Under the 3 mm acrylic deck of a small robot, something must take the four M2 screws that come down from the camera turret on a 23 mm square and reach 2.3 mm below the deck. With the square's centre as datum, a servo already hangs through the deck there: its ears are 12.2 mm wide and 32.3 mm long, centred 5.3 mm to one side along their length, and they may stand 0.5 mm out under a thin deck, while its lead leaves 12 mm lower down. The turret's stall torque is 0.18 N m, a ribbon passes at least 21 mm from the centre, and 500 are needed a year, each fitted by a learner.

Four loose nuts under a deck are awkward for a learner, so one plate holds all four threads. The servo and its lead are already in place, so a closed frame would have to be threaded up over both, and be some 40 mm long to go round the ears. The plate is a fork that slides in from the side.

It is 29 mm square, laser-cut from 5052 aluminium, then drilled and tapped. At 3 mm thick it takes the full 2.3 mm of screw, about five turns, and the tips stay inside. The turret's torque puts only 0.18 / (4 × 0.0163) = 2.8 N on each screw.

The fork's opening is 12.8 mm wide, 0.3 mm clear of the ears on each side, and runs out through one edge. Ears that stand out under a thin deck then lie inside it, and the screws clamp the deck and not the servo. The prongs are 8.1 mm wide, and the bridge at the closed end is 3.35 mm.

The model, in CadQuery:

```python
"""Servo plate. A fork that slides in under the deck, round the pan servo, and takes the turret's screws"""

import cadquery as cq

PAN_CASE = (22.8, 12.2)
PAN_AXIS = 6.1
PAN_EARS = 32.3
PAN_MID = PAN_CASE[0] / 2 - PAN_AXIS
PAN_WINDOW, WINDOW_CORNER = (PAN_CASE[1] + 0.6, PAN_CASE[0] + 0.6), 0.8
EAR_WINDOW = (PAN_WINDOW[0], PAN_EARS + 0.6)
TURRET_SCREWS = 23
SERVO_PLATE, SERVO_PLATE_T, SERVO_PLATE_CORNER = 29, 3, 3


def square(side):
    return [(x * side / 2, y * side / 2) for y in (1, -1) for x in (-1, 1)]


window = (
    cq.Workplane("XY")
    .center(0, PAN_MID)
    .rect(*EAR_WINDOW)
    .extrude(SERVO_PLATE_T)
    .edges("|Z")
    .fillet(WINDOW_CORNER)
)

plate = (
    cq.Workplane("XY")
    .rect(SERVO_PLATE, SERVO_PLATE)
    .extrude(SERVO_PLATE_T)
    .edges("|Z")
    .fillet(SERVO_PLATE_CORNER)
    .cut(window)  # clears the ears, which stand out under a thin deck
    .faces(">Z")
    .workplane(origin=(0, 0, 0))
    .pushPoints(square(TURRET_SCREWS))
    .hole(2)
)

result = plate
```
